Each pole of the breaker sits in an epoxy box. This piece stands on the box's floor and holds the vacuum interrupter by its end, against 1,690 N along the pole's axis at every closing.

Measure from the axis and from the copper foil pad that lies between the interrupter and this piece. The floor is 56 mm below the axis; two M8 × 20 screws come up through it 20 mm to each side and 7.9 mm behind the foil, and enter by 10.4 mm. The side walls are 38 mm from the axis. Behind, two buttresses begin 15.9 mm from the foil and reach inward from the walls to 29 mm from the axis.

An M10 × 30 bolt on the axis draws foil and interrupter up; its conical washer is 23 wide, and head and washer are 8.9 high. A clamp that must stay free begins 20 mm behind the foil. The foil's other end crosses 18 mm above the axis. Annual need 4,500.

The piece is a block with a few holes, so it is sawn from 15.88 mm flat bar, which just fills the space between foil and buttresses. Aluminium is light and non-magnetic beside the current.

It is 74 wide, 1 mm clear of each wall, so each edge overlaps a buttress by 8 mm. The closing force goes there, and the floor screws mainly locate it. As a beam it sees 845 N × 33 mm = 28 N m. Even without all the metal in line with the bolt's well, that gives about 14 N/mm².

Only 4 mm lie between its back and the clamp, so the bolt's head is sunk in a well 26 wide and 9 deep. The top stops 16 mm above the axis, 2 below the crossing foil. The M8 threads are 18 deep.

CAD program (FreeCAD, mm):

```python
"""Stem support. Stands in the insulating box and holds the interrupter by its fixed stem; its origin lies on the pole's axis, and the face that meets the foil at x = 121; x runs away from the interrupter, z up."""

import FreeCAD as App
import Part
from FreeCAD import Vector

PL16 = 15.88
CLEAR = {3: 3.4, 4: 4.5, 5: 5.5, 6: 6.6, 8: 9, 10: 11, 12: 13.5}
POLE_Z = 192
POLE_X = -7
BOTTLE_L = 120
FIXED_END = BOTTLE_L + 3
FOIL_T = 5
LOOP_X = POLE_X + FIXED_END
SUPPORT_X, SUPPORT_W, SUPPORT_TOP, SUPPORT_WELL, SUPPORT_SCREW = LOOP_X + FOIL_T, 74, 16, (26, 9), 20
TRAY_FLOOR = 136


def bore(part, d, z0, z1, *places):
    """Drills along z in the part."""
    for p in places:
        part = part.cut(Part.makeCylinder(d / 2, abs(z1 - z0), p + Vector(0, 0, min(z0, z1))))
    return part


def cross_bore(part, d, start, way, depth):
    """Drills from a point along any direction in the part."""
    return part.cut(Part.makeCylinder(d / 2, depth, start, way))


SUPPORT_FEET = [Vector(SUPPORT_X + PL16 / 2, s * SUPPORT_SCREW, 0) for s in (-1, 1)]

floor, back = TRAY_FLOOR - POLE_Z, SUPPORT_X + PL16
height = SUPPORT_TOP - floor
support = Part.makeBox(PL16, SUPPORT_W, height, Vector(SUPPORT_X, -SUPPORT_W / 2, floor))
upright = [e for e in support.Edges if abs(e.BoundBox.ZLength - height) < 0.01]
support = support.makeFillet(1, upright)
for d, depth in ((CLEAR[10], PL16), SUPPORT_WELL):
    support = cross_bore(support, d, Vector(back, 0, 0), Vector(-1, 0, 0), depth)
support = bore(support, 8, floor, floor + 18, *SUPPORT_FEET)

result = support
Part.show(result)
```
